- One of two equal pump rotors, turning oppositely at 1,000 rpm on centres 64 mm apart. Together they should sweep 0.25 litre a turn and touch nothing.
- Datum: chamber floor, forward positive. The chamber is 48 mm deep; its wall is 44 mm from the shaft axis at the top or bottom and 44.15 mm at the sides.
- Shaft: shoulder at 12.15; 23.97 mm pilot ahead of it; then a spline, module 1, 21 teeth less one, 25°, 23 mm across, to 40.
- M10 screw from the front, head 29.8 × 6.9 mm with an O-ring, pulling about 15 kN. It must end flush.
- Seal ring in the back: 39.4 mm head, running face at 3.5; 35 mm tail to 11.65; rubber cup 37.4 mm outside; two 2 mm drive pins 32.8 mm apart. The wash must reach the running face.
- Load: 3,400 N sideways, 20 N m.
- Milk, syrup, 80 °C caustic.
- 600 a year.

Three lobes reach 43.87 mm, which leaves 0.13 mm to the wall at the top or bottom and 0.28 mm at the sides, where the load pushes. The hollows between them follow the other rotor's lobe as it rolls through, with 0.2 mm to spare. The length is 47.7 mm, for 0.15 mm at each face.

The roots are only 20 mm from the axis, and the 39.4 mm seal ring has to fit inside them. Its 40 mm bay just reaches the roots, and a 10 mm window in each one lays the running face open to the wash. Deeper in come the cup's seat, the pin holes, the face that meets the shaft's shoulder and a 24 mm pilot bore.

In front, a 30 mm recess 7 mm deep takes the screw head flush, with a chamfer to ease its O-ring in.

316L suits the product. An investment casting saves milling the hollows from a round bar. It is cast solid, then the lobes are milled, the spline broached through and both ends ground, since the gaps are tenths of a millimetre.

The part in CadQuery (millimetres):

```python
"""Rotor. z = 0 is its back, 0.15 mm ahead of the chamber floor; z runs forward."""

import math
import cadquery as cq

CENTRES = 64
EDGE = 0.3
LEAD_IN = 0.5
CHAMBER_H = 152
CHAMBER_L = 48
LOBES, TIP_GAP, LOBE_GAP, FACE_GAP = 3, 0.13, 0.2, 0.15  # the lobe gap outlasts the play of gears and splines
ROTOR_L = CHAMBER_L - 2 * FACE_GAP
TIP_R = (CHAMBER_H - CENTRES) / 2 - TIP_GAP + LOBE_GAP / 2  # before the lobe gap comes off
LOBE_AT = (TIP_R**2 - CENTRES**2 / 4) / (2 * TIP_R - CENTRES * math.cos(math.pi / 2 / LOBES))  # centre of a lobe's arc
RECESS_D, RECESS_DEEP = 30, 7
SPLINE = dict(module=1, teeth=21, pressure_angle=25)  # involute, side fit
SPLINE_D = SPLINE["module"] * (SPLINE["teeth"] + 2)
SPLINE_BORE = 19.8
SPLINE_TIP = 0.1
MASTER_W, MASTER_AT = 3, 9.1  # one tooth is missing, so that a rotor goes on only in time
PILOT_D, PILOT_DEEP, ABUTMENT = 24, 17, 12  # in the rotor's back: the bore that centres it, the face that bears on the shaft
TAIL_D = 35
TAIL_ROOM = TAIL_D + 0.4
BAY_D, BAY_DEEP, WINDOW_W, CUP_D, CUP_DEEP = 40, 5.5, 10, 37.4, 8.5  # in the rotor's back; a window in each root lays the faces open to the flow
PIN_D = 2
PIN_IN = 3.5
PINS = [(0, -16.4), (0, 16.4)]  # in each rotor
PRESS = 0.02


def polar(r, degrees):
    return cq.Vector(r * math.cos(math.radians(degrees)), r * math.sin(math.radians(degrees)))


def flank(module, teeth, pressure_angle, thinner, tip=0, steps=6):
    """(radius, degrees from the tooth's middle) up an involute flank, from root to tip."""
    pitch, alpha = module * teeth / 2, math.radians(pressure_angle)
    base, root = pitch * math.cos(alpha), pitch - 1.25 * module
    radii = [root + (2.25 * module + tip) * k / steps for k in range(steps + 1)]
    half = (math.pi * module / 2 - thinner) / 2 / pitch + math.tan(alpha) - alpha
    return [(r, math.degrees(half - math.tan(a := math.acos(min(base / r, 1))) + a)) for r in radii]


def toothed(form, thinner, tip=0):
    """The outline of a gear or spline, with a tooth on +x."""
    side, step = flank(**form, thinner=thinner, tip=tip), 360 / form["teeth"]
    (root_r, root_a), (tip_r, _) = side[0], side[-1]
    outline = cq.Workplane("XY")
    for k in range(form["teeth"]):
        outline = (
            outline.spline([polar(r, k * step - a) for r, a in side])
            .threePointArc(polar(tip_r, k * step), polar(tip_r, k * step + side[-1][1]))
            .spline([polar(r, k * step + a) for r, a in side[::-1]])
            .threePointArc(polar(root_r, (k + 0.5) * step), polar(root_r, (k + 1) * step - root_a))
        )
    return outline.close()


def splined(length, thinner, tip=0):
    """The spline, without its tooth on +x."""
    master = cq.Workplane("XY", origin=(MASTER_AT, 0, 0)).box(
        SPLINE_D, MASTER_W, length, centered=(False, True, False)
    )
    return toothed(SPLINE, thinner, tip).extrude(length).cut(master)


def root_points(middle, steps=16):
    """The hollow between two lobes: the envelope of the other rotor's lobe as it rolls through."""
    points = []
    for k in range(steps + 1):
        turn = (k / steps - 0.5) * 180 / LOBES
        lobe = polar(CENTRES, middle + turn) - polar(LOBE_AT, middle + 2 * turn)
        towards = (polar(CENTRES / 2, middle + turn) - lobe).normalized()
        points.append(lobe + towards * (TIP_R - LOBE_AT + LOBE_GAP / 2))
    return points


pitch = 360 / LOBES
roots = [root_points((k + 0.5) * pitch, 32) for k in range(LOBES)]
outline = cq.Workplane("XY")
for k, root in enumerate(roots):
    outline = outline.spline(root).threePointArc(
        polar(TIP_R - LOBE_GAP / 2, (k + 1) * pitch), roots[(k + 1) % LOBES][0]
    )

rotor = (
    outline.close()
    .extrude(ROTOR_L)
    .cut(splined(ROTOR_L, 0, SPLINE_TIP))
    .cut(cq.Workplane("XY").circle(SPLINE_BORE / 2).extrude(ROTOR_L))
    .faces(">Z")
    .workplane(origin=(0, 0, ROTOR_L))
    .cskHole(RECESS_D, RECESS_D + 2 * LEAD_IN, 90, RECESS_DEEP)
)

windows = (
    cq.Workplane("XY")
    .polarArray(BAY_D / 2, 180 / LOBES, 360, LOBES)
    .rect(WINDOW_W, WINDOW_W)
    .extrude(BAY_DEEP)
)

# half section of the back's bores, (diameter, z)
back = [
    (0, 0),
    (BAY_D, 0),
    (BAY_D, BAY_DEEP),
    (CUP_D + 2 * EDGE, BAY_DEEP),
    (CUP_D, BAY_DEEP + EDGE),
    (CUP_D, CUP_DEEP),
    (TAIL_ROOM, CUP_DEEP),
    (TAIL_ROOM, ABUTMENT),
    (PILOT_D + 2 * LEAD_IN, ABUTMENT),
    (PILOT_D, ABUTMENT + LEAD_IN),
    (PILOT_D, PILOT_DEEP),
    (0, PILOT_DEEP),
]
bores = (
    cq.Workplane("XZ")
    .polyline([(d / 2, z) for d, z in back])
    .close()
    .revolve(360, (0, 0, 0), (0, 1, 0))
)

pins = (
    cq.Workplane("XY", origin=(0, 0, ABUTMENT))
    .pushPoints(PINS)
    .circle((PIN_D - PRESS) / 2)
    .extrude(PIN_IN)
)

result = rotor.cut(windows).cut(bores).cut(pins)
```
